A draw latch holds a robot's upper deck down; this is its finger lever. Seen from the side, datum is the fixed pivot pin: y outwards, z up, mm.

The pin is 2.5 across and held in a base channel with an 11.8 mm wide fork. A second 2.5 mm pin, at (1.8, 11), carries the hook and should sit tight in the lever; it is 24 long, with a 2.8 mm knurl over the last 2 mm of one end. The hook is a channel 21 wide; its corner sweeps 4.7 mm round that pin, and its front is at y 6.1 when shut.

The post behind is at y −3.2. The base stands out to y −1 up to z 34, and the shut lever rests on it. The top plate's underside is at z 45.

The lever opens outwards through 75°. Open, it should stop the hook from swinging more than 72° out. The hook pulls with up to 59 N, down and inwards, on a line that passes about 1.6 mm inside the fixed pivot, so that load holds the lever shut. Fingers must get behind the tip easily. Number needed: 300 a year.

Thin cheeks, a tail between them and two cross holes in a piece this small suit nylon powder: PA12, sintered on its side, with no supports to pick out.

The lever is 25 mm wide. Its cheeks, 1.6 mm each, pass outside the hook with 0.4 mm of play. Between them a tail 11 mm wide runs down into the base's fork. The tail's end has a radius of 2.5 mm round a 2.7 mm running hole, which leaves a wall of 1.15 mm. Under 59 N the pin bears on the hole with only 59 / (2.5 × 11) = 2 MPa. The hook's pin is pressed into a 2.5 mm hole until its knurled end is flush, so that the knurl bites in one cheek.

The grip reaches 43 mm above the pivot, 2 mm short of the top plate, for a long lever arm. Its back lies flat on the base when shut, up to the base's top. A back that ran on straight and only sloped away over the last 3 mm would leave 5 mm between the tip and the post: room for a fingernail, but not for a fingertip some 12 mm thick. So the last 9 mm of the grip, above the base, bend outwards and end in an upright lip 4 mm high. The lip's back stands 13 mm from the post, at y 9.8, which lets the fingertip in with 1 mm to spare and gives it an upright face to pull on. The lip is 2.3 mm thick at its foot and 4 mm at the tip. The neck above the tail has a slanted face that stops the open hook at 72°. The outer edges are rounded by 0.8 mm.

CAD program (build123d, mm):

```python
"""Latch lever, shut. Here y is measured from the post's face and z from the floor, so the brief's datum, the fixed pivot pin, is at (3.2, 83)."""

from build123d import *

pin_d = 2.5
hook_pivot = (5, 94)
lever_pivot = (3.2, 83)
lever_w = 25
hook_w = 21
lever_top, lever_heel, lever_step, lever_back, lever_front, lever_crown, lever_tip = 126, 117, 97.7, 2.2, 10.3, 12.5, 17
finger_room, lip_foot = 13, 122  # from the post to the back of the tip's upright lip, and where the lip begins
hook_front = 9.3
hook_top = 96
ear_r = 3.4
latch_blend = 0.8
tail_w = 11
tail_r = 2.5
neck_top = 101
latch_play, pivot_hole = 0.4, 2.7
hook_swing = 72


def swung(point, centre, angle):
    """A point of the latch's side view, turned about a pivot the way the lever opens."""
    return Vector(*centre) + (Vector(*point) - Vector(*centre)).rotate(Axis.Z, -angle)


def lever_tail(angle=0):
    """The lever's short arm, between its two pins."""
    end = swung(hook_pivot, lever_pivot, angle)
    with BuildSketch() as sketch:
        SlotCenterPoint((Vector(*lever_pivot) + end) / 2, end, 2 * tail_r)
    return sketch.sketch


y, z = hook_pivot
sweep = Vector(hook_front - y, hook_top - z).length + latch_play
with BuildPart() as lever:
    with BuildSketch(Plane.YZ):
        with BuildLine():
            face = ThreePointArc((lever_front, lever_step), (lever_crown, (lever_step + lever_top) / 2), (lever_tip, lever_top))
            back = Polyline(face @ 1, (finger_room, lever_top), (finger_room, lip_foot), (lever_back, lever_heel), (lever_back, z), (y, z - ear_r))
            TangentArc(back @ 1, face @ 0, tangent=(1, 0))
        make_face()
        with Locations(hook_pivot):
            Circle(ear_r)
    extrude(amount=lever_w / 2, both=True)
    fillet([e for e in lever.edges().filter_by(GeomType.CIRCLE) if e.center().Z > lever_step], latch_blend)
    with BuildSketch(Plane.YZ):  # the hook swings between the cheeks
        with Locations((y, lever_step)):
            Rectangle(4 * sweep, 2 * sweep, align=(Align.CENTER, Align.MAX))
        with Locations(hook_pivot):
            Circle(sweep)
    extrude(amount=hook_w / 2 + latch_play, both=True, mode=Mode.SUBTRACT)
    with BuildSketch(Plane.YZ):  # the tail and its neck, which stops the open hook
        add(lever_tail())
        stop = [swung((at, hook_top), hook_pivot, -hook_swing) for at in (y + 1, hook_front + 2)]
        Polygon((lever_pivot[0] - tail_r, lever_pivot[1]), lever_pivot, hook_pivot, *stop, (latch_play, neck_top), (latch_play, z), align=None)
    extrude(amount=tail_w / 2, both=True)
    for pivot, d in ((hook_pivot, pin_d), (lever_pivot, pivot_hole)):
        with Locations(Location((0, *pivot), (0, 90, 0))):
            Cylinder(d / 2, lever_w, mode=Mode.SUBTRACT)

result = lever.part
```
